Joins a large belt pulley to a small pinion, so that both turn as one.
- Stack from z = 0, bore 10 (spacer 10.2): pinion to 19.2, bearing to 27.2, spacer to 37.2, bearing to 45.2, pulley hub to 58.2 mm.
- Pinion and hub have keyways for 3 x 3 x 10 keys, at z = 9.6 and 51.2.
- The whole stack must be clamped endwise, with a washer Ø18 on top.
- Below the pinion, 3.8 mm are free.
- Torque: 3.2 N m at peak, in both directions.
- Belt pulls: 316 N at z = 9.2, and 78 N the other way at z = 31.2.
- It has to come apart for a change of bearings.
- 1,200 a year.

One screw should clamp everything, so the shaft has a head at one end and a thread at the other. The head is Ø13 x 2 mm, which leaves 1.8 mm of the free space below. The other end has an M4 thread 9 mm deep and stops 0.3 mm short of the hub's face, so that the washer presses on the stack and not on the shaft.

The bores fix the diameter at 10, less 0.01 mm, so the pieces slide on and still run true. The pinion hangs out past the lower bearing: 316 N × 14 mm gives 45 MPa of bending there, modest for C45.

Friction alone shouldn't carry a reversing torque, so two keyways 1.8 mm deep take the keys. Each key sees 3.2 / 0.005 = 640 N. I turn the shaft from bar, mill the keyways and blacken it.

The model, in build123d:

```python
"""Countershaft. Its screw clamps pinion, inner rings, spacer and pulley against its head.

Heights count from the foot of the robot: the brief's z = 0, the pinion's underside, lies at PINION_LOW = 233.8."""

import functools
import math
from build123d import *

def slope(angle):
    return math.tan(math.radians(angle))


def belt_centres(pitch, small, large, teeth):
    """The distance between two pulleys that a belt of so many teeth spans."""
    step, centres = (large - small) * pitch / (2 * math.pi), teeth * pitch / 2
    for _ in range(40):
        lean = math.asin(step / centres)
        centres = ((teeth - (small + large) / 2) * pitch - 2 * step * lean) / (2 * math.cos(lean))
    return centres


LEAD_IN = 0.5  # chamfer at seats and spigots
PILOT_PLAY = 0.01  # off the pilots that centre a motor or an arm on a reducer, and off the countershaft
PITCH = {3: 0.5, 4: 0.7, 5: 0.8, 6: 1, 10: 1.5}
KEY_LENGTH = 10
DECK_Z = 253
LIFT_BELT = dict(pitch=5, small=18, large=30, teeth=60, width=9, z=260.5)  # set to 35 N a side; J3's peak pulls 59 N
ROLL_BELT = dict(pitch=5, small=14, large=44, teeth=90, width=15, z=235.5)  # 160 N a side; J4's peak pulls 286 N
FAST_BELT = dict(pitch=3, small=22, large=80, teeth=96, width=9, z=260.5)  # 44 N a side; J4's peak pulls 83 N
for stage in (LIFT_BELT, ROLL_BELT, FAST_BELT):
    stage["centres"] = belt_centres(stage["pitch"], stage["small"], stage["large"], stage["teeth"])
RIM_T = 1
BELT_SIDE = 0.7
COUNTER_BEARING = (10, 26, 8)
HOLDER_HEIGHT = 26
LIFT_PULLEY_LOW, PINION_LOW = [stage["z"] - BELT_SIDE - RIM_T for stage in (LIFT_BELT, ROLL_BELT)]
HOLDER_TOP = DECK_Z + HOLDER_HEIGHT
COUNTER_TOP = HOLDER_TOP + 13
COUNTER_SHOULDER = 13
COUNTER_HEAD = 2
COUNTER_KEY = 3
COUNTERSHAFT_TOP, COUNTER_KEY_ZS = COUNTER_TOP - 0.3, ((PINION_LOW + DECK_Z) / 2, HOLDER_TOP + 6)


def turned(profile):
    """A piece of revolution about z, from its corners (radius, z)."""
    with BuildPart() as piece:
        with BuildSketch(Plane.XZ):
            Polygon(*profile, align=None)
        revolve(axis=Axis.Z)
    return piece.part


@functools.cache
def tapped(size, depth):
    """The room of a blind thread down from z = 0; the drill goes two pitches further."""
    core, floor = (size - PITCH[size]) / 2, depth + 2 * PITCH[size]
    return turned([(0, 0), (size / 2, 0), (size / 2, -depth), (core, -depth), (core, -floor), (0, -floor - core * slope(31))])


def key_depth(width):
    return {3: 1.8, 4: 2.5}[width]


def key_room(width, shaft, z):
    """A parallel key (DIN 6885 A) on +x in its shaft, with its middle at z."""
    with BuildPart() as key:
        with BuildSketch(Plane.YZ.offset(shaft / 2 - key_depth(width))):
            with Locations((0, z)):
                SlotOverall(KEY_LENGTH, width, rotation=90)
        extrude(amount=width)
    return key.part


def countershaft_profile():
    r, head, low = (COUNTER_BEARING[0] - PILOT_PLAY) / 2, COUNTER_SHOULDER / 2, PINION_LOW - COUNTER_HEAD
    return [(0, low), (head - LEAD_IN, low), (head, low + LEAD_IN), (head, PINION_LOW), (r, PINION_LOW), (r, COUNTERSHAFT_TOP - LEAD_IN), (r - LEAD_IN, COUNTERSHAFT_TOP), (0, COUNTERSHAFT_TOP)]


with BuildPart() as counter:
    add(turned(countershaft_profile()))
    add([key_room(COUNTER_KEY, COUNTER_BEARING[0], z) for z in COUNTER_KEY_ZS], mode=Mode.SUBTRACT)
    with Locations((0, 0, COUNTERSHAFT_TOP)):
        add(tapped(4, 9), mode=Mode.SUBTRACT)

result = counter.part
```
